- Needed: a side wall that keeps hands and overspray off the pinion half of a swing table's gear.
- Datum: table axis and deck top; x points away from the pinion.
- Gear ring Ø630 on the axis; pinion Ø160 at x = -385. Teeth from 31 to 93 mm high.
- The deck's edge runs at y = ±372 from x = 0 to -120, then slants to x = -600, y = ±100.
- Three posts with M6 threads, 21 and 93 mm high: one has its face at x = -598 with threads at y = ±12; two have theirs at y = ±370 with threads at x = -12.
- The guard's other half begins at x = 0. A flat top plate lies on this wall, its underside 111 mm high.
- A Ø720 drum turns inside, from 100 mm up.
- No load but a knock or a lean. 100 a year.

The wall carries nothing, so 2 mm sheet is enough, and one strip avoids joints that would collect paint. It is laser-cut from DC01 and bent four times: about 30° at each shoulder and 60° at each end of the nose. The flat strip is some 1.54 m long.

Its outside is flush with the deck's edge, which leaves no ledge for overspray. The inside face is then at y = ±370, 10 mm clear of the turning drum.

The height is 111 mm, which brings the upper edge to the top plate for a corner weld. That plate stiffens the long slanted sides.

Eight Ø6.6 holes meet the posts, two heights at each place, so the wall cannot tilt. The holes at x = -12 leave the other half of the side posts to the neighbouring guard. Undoing the M6 screws frees the guard for greasing the gear.

CAD program (CadQuery, mm):

```python
"""Nose guard. z = 0 is the floor, 615 mm below the deck top; x and y are from the table's axis."""

import cadquery as cq

CLEAR = {3: 3.4, 4: 4.5, 5: 5.5, 6: 6.6, 8: 9, 10: 11, 12: 13.5, 16: 18}
DECK_Z, DECK = 600, 15
DECK_TOP = DECK_Z + DECK
GUARD_TOP, SHEET = 728, 2
NOSE = [(0, -372), (-120, -372), (-600, -100), (-600, 100), (-120, 372), (0, 372)]
GUARD_SCREW_Z, GUARD_SCREW_X = (636, 708), 12


def grid_of(xs, ys):
    return [(x, y) for x in xs for y in ys]


BOTH = (-GUARD_SCREW_X, GUARD_SCREW_X)

# Bends have an inside radius of SHEET
guard = (
    cq.Workplane("XY", origin=(0, 0, DECK_TOP))
    .polyline(NOSE)
    .close()
    .extrude(GUARD_TOP - SHEET - DECK_TOP)
    .edges("|Z")
    .edges("not >X")
    .fillet(2 * SHEET)
    .faces(">X or |Z")
    .shell(-SHEET)
)

side_holes = (
    cq.Workplane("XZ")
    .pushPoints(grid_of(BOTH[:1], GUARD_SCREW_Z))
    .circle(CLEAR[6] / 2)
    .extrude(NOSE[-1][1] + SHEET, both=True)
)
nose_holes = (
    cq.Workplane("YZ", origin=(NOSE[2][0], 0, 0))
    .pushPoints(grid_of(BOTH, GUARD_SCREW_Z))
    .circle(CLEAR[6] / 2)
    .extrude(2 * SHEET, both=True)
)

result = guard.cut(side_holes).cut(nose_holes)
```
